- One folding blade of a two-blade drone propeller, 406 mm across, turning clockwise seen from above.
- Pivot: 13 mm from the rotor axis, on a fixed sleeve 5 mm across. Between bell and hub there are 5 mm, shared with two washers of 0.5 mm.
- Hub: a bar across the rotor axis, its face 8.2 mm from the pivot. The blade swings freely past radial and stops against the bar when folded, about 90° to either side.
- Of the two clockwise rotors on a drone, one stands on its arm and one hangs under it. The same blade fits both.
- Thrust: 20 N a rotor at most, 9 N in hover; up to 5,500 rpm; pitch about 180 mm.
- Rain, -20 to +50 °C.
- Yearly need: 80,000.

At 80,000 a year the blade is moulded, in PA6-GF30. Carbon would be stiffer but needs far more labour.

The root is 4 mm thick and 16 mm wide with a 5.2 mm hole. It is the same above and below its middle, so it fits an upright or a hanging rotor. Its round end clears the hub's bar by 0.2 mm, and its straight sides meet the bar when the blade folds.

The same root also lets the blade go in upside down, where it would run trailing edge first and lift less, or on an anticlockwise rotor, where it would push the drone down. Without a mark, nothing on the blade would show its hand or its upper face. So the letters "CW UP", 4 mm high and raised by 0.3 mm, stand on the upper face about 45 mm from the pivot. They mean clockwise from above and up in flight: on the hanging rotor they face the motor.

Outside the root the chord grows to 35 mm (32.5 mm seen from above) at 46 mm from the pivot and shrinks to 7 mm at the tip. The angle falls from 22° to 8°, which holds about 180 mm of pitch over the outer half. Thickness falls from 3.6 to 1.1 mm.

A blade of about 12.4 g, centred 85 mm from the rotor axis, pulls 0.0124 x 0.085 x 576² = 350 N. Across the hole's 43 mm² that is 8 MPa. Bending by 10 N at 129 mm adds at most 45 MPa there.

The model, in build123d:

```python
"""Clockwise propeller blade. The origin lies on the pivot's axis, at half the root's thickness; x runs to the tip and z up in flight, and the rotor axis stands at x = -13."""

import math
from build123d import *

SIDES = (1, -1)
PROP_D = 406
PIVOT_R = 13
ROOT_D = 16
ROOT_T = 4
PIVOT_D = 5
BLADE_ROWS = [(10, 7.6, 7.6, 3.6, 0), (22, 9.3, 11.5, 3.3, 9), (34, 11.3, 18.5, 3, 19), (46, 12, 20.5, 2.8, 22), (70, 11.6, 19.4, 2.5, 19.5), (94, 10.8, 17.2, 2.2, 15.5),
              (118, 9.8, 14.8, 2, 12.5), (142, 8.6, 12.2, 1.8, 10.5), (166, 7.2, 9.6, 1.5, 9), (178, 5.8, 8.4, 1.3, 8.5), (PROP_D / 2 - PIVOT_R, 0.5, 6.5, 1.1, 8)]
MARK_AT = (36.9, 2)
MARK_RISE = 0.3
# "CW UP": each letter's place along the mark, and its outline; the bowl of the P stays open
MARK = [(0, [(0, 0), (2.8, 0), (2.8, 0.8), (0.8, 0.8), (0.8, 3.2), (2.8, 3.2), (2.8, 4), (0, 4)]),
        (3.6, [(0, 4), (0.8, 0), (1.6, 0), (2.1, 1.67), (2.6, 0), (3.4, 0), (4.2, 4), (3.4, 4), (2.92, 1.6), (2.5, 3), (1.7, 3), (1.28, 1.6), (0.8, 4)]),
        (9.8, [(0, 0), (2.8, 0), (2.8, 4), (2, 4), (2, 0.8), (0.8, 0.8), (0.8, 4), (0, 4)]),
        (13.4, [(0, 0), (0.8, 0), (0.8, 3.2), (2, 3.2), (2, 2.4), (1.2, 2.4), (1.2, 1.6), (2.8, 1.6), (2.8, 4), (0, 4)])]


def outline(points, grow=0.0):
    """A closed anticlockwise outline through (u, v, corner radius), moved outward by grow."""
    spots = [Vector(*p[:2]) for p in points]
    if sum(a.cross(b).Z for a, b in zip(spots, spots[1:] + spots[:1])) < 0:
        return outline(points[::-1], grow)
    corners = []
    for k, spot in enumerate(spots):
        into, onward = (spot - spots[k - 1]).normalized(), (spots[(k + 1) % len(spots)] - spot).normalized()
        turn = math.atan2(into.cross(onward).Z, into.dot(onward))
        out = Vector((into + onward).Y, -(into + onward).X).normalized()
        spot += out * (grow / math.cos(turn / 2))
        radius = max(points[k][2] + math.copysign(1, turn) * grow, 0.2) if len(points[k]) > 2 and points[k][2] else 0
        reach, bulge = radius * math.tan(abs(turn) / 2), math.copysign(radius / math.cos(turn / 2) - radius, turn)
        corners.append((spot - into * reach, spot - out * bulge, spot + onward * reach))
    edges = []
    for corner, following in zip(corners, corners[1:] + corners[:1]):
        if (corner[0] - corner[2]).length > 1e-6:
            edges.append(Edge.make_three_point_arc(*corner))
        edges.append(Edge.make_line(corner[2], following[0]))
    return Wire(edges)


def prism(points, start, end, draft=0.0, grow=0.0, at=Plane.XY):
    """An outline drawn at start and carried to end, narrowing by the draft."""
    first = at * Pos(0, 0, start) * outline(points, grow)
    if not draft:
        return Solid.extrude(Face(first), (at * Pos(0, 0, end)).position - (at * Pos(0, 0, start)).position)
    return Solid.make_loft([first, at * Pos(0, 0, end) * outline(points, grow - abs(end - start) * math.tan(math.radians(draft)))], ruled=True)


def blade_line(row, hand):
    """Trailing edge, crest and leading edge of a blade section's camber line, as (y, z)."""
    _, lead, trail, _, angle = row
    slope = math.tan(math.radians(angle))
    camber = 0.035 * (lead + trail) * min(angle / 15, 1)
    return [(hand * y, y * slope + lift) for y, lift in ((-trail, 0), ((lead - trail) / 2, camber), (lead, 0))]


hand = -1

sections = []
for row in BLADE_ROWS:
    s, thick = row[0], row[3]
    lands = (3.2, 3.2) if s < 15 else (1.4, 1.9) if s < 25 else (0.7, min(1.2, 0.7 * thick))
    halves = (lands[0] / 2, thick / 2, lands[1] / 2)
    upper, lower = ([(s, y, z + k * h) for (y, z), h in zip(blade_line(row, hand), halves)] for k in SIDES)
    sections.append(Wire([Edge.make_spline(upper, parameters=[0, 1, 2]), Edge.make_line(upper[2], lower[2]), Edge.make_spline(lower[::-1], parameters=[0, 1, 2]), Edge.make_line(lower[0], upper[0])]))
wing = Solid.make_loft(sections)
# The letters are cut from a raised copy of the wing, and so follow its upper face
letters = [prism([(MARK_AT[0] + x + u, MARK_AT[1] + v) for u, v in letter], -5, 5) & Pos(0, 0, MARK_RISE) * wing for x, letter in MARK]
with BuildPart() as part:
    for k in SIDES:
        add(prism([(13, -ROOT_D / 2), (13, ROOT_D / 2), (-ROOT_D / 2, ROOT_D / 2, 7.9), (-ROOT_D / 2, -ROOT_D / 2, 7.9)], 0, k * ROOT_T / 2))
    add(wing)
    add(letters)
    Hole(PIVOT_D / 2 + 0.1)

result = part.part
```
